A bundle of cables and an air hose, about 22 mm across, climbs the outer face of a robot's lower arm. It needs something to be tied to and a guard against knocks.

Measure from the shoulder axis up the arm's centre line. The bundle arrives at 73 with its centre 24 mm off the face, and leaves at 764 at about the same distance. Beyond both ends it swings with the joints, so it must be held firmly just before it leaves. The face is flat between 70 and 685 and has M8 threads at 204 and 604, 44 to each side of the centre line. Three foundry holes, 34 across, at 240, 385 and 540 on the centre line should be hidden. The arm works in dust and splashes. Quantity: 1,500 a year.

The bundle should run straight, so the roof has to stand off the face and carry the ties from above. A hat section does that in one piece of 3.04 mm S355 sheet, laser-cut, bent and powder coated.

The roof's underside is 40 mm off the face. A 22 mm bundle tied up to it has its centre 29 off, about 5 mm further out than where it arrives and leaves. Its free lengths beyond the ties take up that small step. The side walls slope at 77° to flanges that make the cover 112 wide, with the four M8 holes in them. The hat runs from 156 to 650 and covers the foundry holes.

At each end the roof goes on as a flat tab, 74 wide, to 80 and to 722. Each tab has two pairs of tie slots, so the bundle is held twice before it swings. Narrow necks join the tabs to the roof and keep them free of the bends.

CAD program (FreeCAD, mm):

```python
"""Arm cable cover. A hat section; y runs up the arm from the shoulder axis. The roof's underside stays on z = 0, and the arm's face is at z = -40."""

import FreeCAD as App
import Part
from FreeCAD import Vector
from math import atan2, cos, degrees, radians, sin, tan


def grid(us, vs):
    return [(u, v) for u in us for v in vs]


def both(v):
    return -v, v


THICK = 3.04
K_FACTOR = 0.38
CLEAR = {3: 3.4, 4: 4.5, 5: 5.5, 6: 6.6, 8: 9, 10: 11, 12: 13.5, 16: 18}
TIE_SLOT = (3.5, 9)
ARM_COVER = dict(top=20, foot=29, half=56, high=40, span=(156, 650), tabs=((80, 148), (660, 722)), tab_half=37,
                 screws=grid(both(44), (204, 604)), holes=grid(both(44), (226, 584)), ties=(112, 138, 250, 558, 670, 696))


def outline(corners):
    """A polygon of corners (u, v) or (u, v, radius)."""
    ends, arcs = [], []
    for k, corner in enumerate(corners):
        here = Vector(corner[0], corner[1], 0)
        if len(corner) < 3:
            ends.append((here, here))
            arcs.append(None)
            continue
        radius = corner[2]
        before, after = corners[k - 1], corners[(k + 1) % len(corners)]
        back = (Vector(before[0], before[1], 0) - here).normalize()
        on = (Vector(after[0], after[1], 0) - here).normalize()
        half_angle = back.getAngle(on) / 2
        reach = radius / tan(half_angle)
        start, end = here + back * reach, here + on * reach
        middle = here + (back + on).normalize() * (radius / sin(half_angle) - radius)
        ends.append((start, end))
        arcs.append(Part.Arc(start, middle, end).toShape())
    edges = []
    for k, arc in enumerate(arcs):
        edges.append(Part.LineSegment(ends[k - 1][1], ends[k][0]).toShape())
        if arc is not None:
            edges.append(arc)
    return Part.Face(Part.Wire(edges))


def centred(wide, high, radius, at):
    (u0, u1), (v0, v1) = [(m - size / 2, m + size / 2) for m, size in zip(at, (wide, high))]
    return outline([(u0, v0, radius), (u1, v0, radius), (u1, v1, radius), (u0, v1, radius)])


def mirrored(points):
    """The points on the other side of x = 0, in reverse order."""
    return [(-p[0], *p[1:]) for p in points[::-1]]


def allowance(angle, thick):
    return radians(abs(angle)) * thick * (1 + K_FACTOR)


def setback(angle, thick):
    """From a bend's line in the flat to the sharp corner of the underside; the inside radius is one thickness."""
    return (2 * thick if angle > 0 else thick) * tan(radians(abs(angle)) / 2) - allowance(angle, thick) / 2


c = ARM_COVER
top, half, tab_half, tab_spans = c["top"], c["half"], c["tab_half"], c["tabs"]
angle = round(degrees(atan2(c["high"], c["foot"] - top)))
wall = c["high"] / sin(radians(angle))
first = top - setback(-angle, THICK)
(low, high), neck = c["span"], first - 3.5  # the necks free the tabs from the bends

# hat section, with its sharp corners rounded at the bends
foot = top + wall * cos(radians(angle))
shift = THICK * tan(radians(angle) / 2)
under = [(half, -c["high"]), (foot, -c["high"], 2 * THICK), (top, 0, THICK)]
over = [(top + shift, THICK, 2 * THICK), (foot + shift, THICK - c["high"], THICK), (half, THICK - c["high"])]
section = outline(under + mirrored(under) + mirrored(over) + over)
section.rotate(Vector(0, 0, 0), Vector(1, 0, 0), 90)
section.translate(Vector(0, low, 0))
hat = section.extrude(Vector(0, high - low, 0))

# outer corners of the feet
corners = [e for e in hat.Edges
           if abs(abs(e.CenterOfMass.x) - half) < 0.01 and e.BoundBox.YLength < 0.01 and abs(e.Length - THICK) < 0.01]
hat = hat.makeFillet(8, corners)

# flat tabs at the ends of the roof
tabs = []
for side in ([(tab_half, tab_spans[0][0], 5), (tab_half, tab_spans[0][1], 10), (neck, tab_spans[0][1]), (neck, low)],
             [(neck, high), (neck, tab_spans[1][0]), (tab_half, tab_spans[1][0], 10), (tab_half, tab_spans[1][1], 5)]):
    tabs.append(outline(side + mirrored(side)).extrude(Vector(0, 0, THICK)))
body = hat.multiFuse(tabs).removeSplitter()

# holes and tie slots
bottom, depth = -c["high"] - 1, c["high"] + THICK + 2
cutters = []
for d, points in ((CLEAR[8], c["screws"]), (7, c["holes"]),
                  (4, grid((-30, -21, 21, 30), (tab_spans[0][0] + 10, tab_spans[1][1] - 9)))):
    cutters += [Part.makeCylinder(d / 2, depth, Vector(x, y, bottom)) for x, y in points]
for y in c["ties"]:
    for x in both(9 if low < y < high else 19):
        slot = centred(*TIE_SLOT, 1, (x, y))
        slot.translate(Vector(0, 0, bottom))
        cutters.append(slot.extrude(Vector(0, 0, depth)))

result = body.cut(cutters)
Part.show(result)
```
